Each of these contacts takes 63 A, and 1.6 kA for 2 s, from a tap lead to a pair of sliding plates that grip it from both faces 103.5 mm from the switch's axis. From the same axis, it lies in a slot 12.8 mm wide and 2.5 mm deep between 110 and 123 mm, is held by an 8 x 3 mm flat-oval tube at 116.2 mm, between two 2.4 mm holes that it shares with the slot's walls, 6.8 mm to either side of the tube's middle, and beyond the rim carries a pressed-in M6 stud with a neck 6.7 to 6.8 mm over its knurl, whose 12.5 mm washer and nut sit on the rim's side. Its neighbours stand 16° away in oil at up to 100 °C, everything must stay within 155 mm of the axis, and 90,000 are made a year.

Copper ETP, 3 mm thick, comes off a progressive die at this volume and is then silver-plated for the contact.

The body is 12.5 mm wide, a close fit in its slot. The narrowest section, beside the 8.3 x 3.3 mm rivet slot and two edge nicks, is 23.7 mm². That gives 2.7 A/mm² in service and about 65 K of heating in the fault.

The tongue starts at 101 mm and narrows to 7.5 mm at its tip, which leaves about 21 mm to the next tip. At full width it would be under 16 mm.

Outside the rim the lug widens to 15 mm round a 6.3 mm hole, into which the stud's knurl cuts. It is bent up by 20°, so the stud's end leans 4 mm farther from the rim and leaves room for a spanner.

The model, in build123d:

```python
"""Fixed blade.

The origin is the middle of the rivet slot, 116.2 from the switch's axis, on the face that lies on the seat's floor.
x points away from the axis, and z up out of the seat.
"""

from build123d import *

BLADE_T = 3
BLADE_W = 12.5
TIP_R, TIP_W, TONGUE_L = 101, 7.5, 10.5
RIVET_R, BEND_R, BEND_RADIUS = 116.2, 123.4, 2.5
LUG_W, LUG_REACH, LUG_ANGLE = 15, 7.5, 20
LUG_HOLE = 6.3
RIVET_W = 8
RIVET_T = 3
RIVET_PLAY = 0.3
NICK_D, NICK_Y = 2.4, 6.8
BLADE_SIDE = [(TIP_R - RIVET_R, TIP_W / 2, 1.5), (TIP_R + TONGUE_L - RIVET_R, BLADE_W / 2),
              (BEND_R - RIVET_R - 0.2, BLADE_W / 2), (BEND_R - RIVET_R - 0.2, LUG_W / 2)]
LUG = Pos(BEND_R - RIVET_R, 0, BLADE_T + BEND_RADIUS) * Rot(0, -LUG_ANGLE, 0) * Pos(LUG_REACH, 0, -BLADE_T - BEND_RADIUS)


def outline(corners):
    """A face through corners (x, y), or (x, y, radius) where they are rounded."""
    with BuildSketch() as face:
        Polygon(*[corner[:2] for corner in corners], align=None)
        for x, y, radius in [corner for corner in corners if len(corner) == 3]:
            fillet(face.vertices().sort_by_distance((x, y, 0))[0], radius)
    return face.sketch


def both_sides(half):
    """Corners on the +y side, with their mirror images."""
    return [(x, -y, *radius) for x, y, *radius in half] + half[::-1]


bend_x = BEND_R - RIVET_R
with BuildPart() as blade:
    with BuildSketch():
        add(outline(both_sides(BLADE_SIDE + [(bend_x, LUG_W / 2)])))
        SlotOverall(RIVET_W + RIVET_PLAY, RIVET_T + RIVET_PLAY, mode=Mode.SUBTRACT)
        with Locations((0, NICK_Y), (0, -NICK_Y)):
            Circle(NICK_D / 2, mode=Mode.SUBTRACT)
    extrude(amount=BLADE_T)
    revolve(blade.faces().sort_by(Axis.X)[-1], Axis((bend_x, 0, BLADE_T + BEND_RADIUS), (0, -1, 0)), LUG_ANGLE)
    with BuildSketch(Plane(LUG)):
        Circle(LUG_W / 2)
        split(bisect_by=Plane.YZ)
        Rectangle(LUG_REACH, LUG_W, align=(Align.MAX, Align.CENTER))
    extrude(amount=BLADE_T)
    with Locations(LUG):
        Hole(LUG_HOLE / 2)

result = blade.part
```
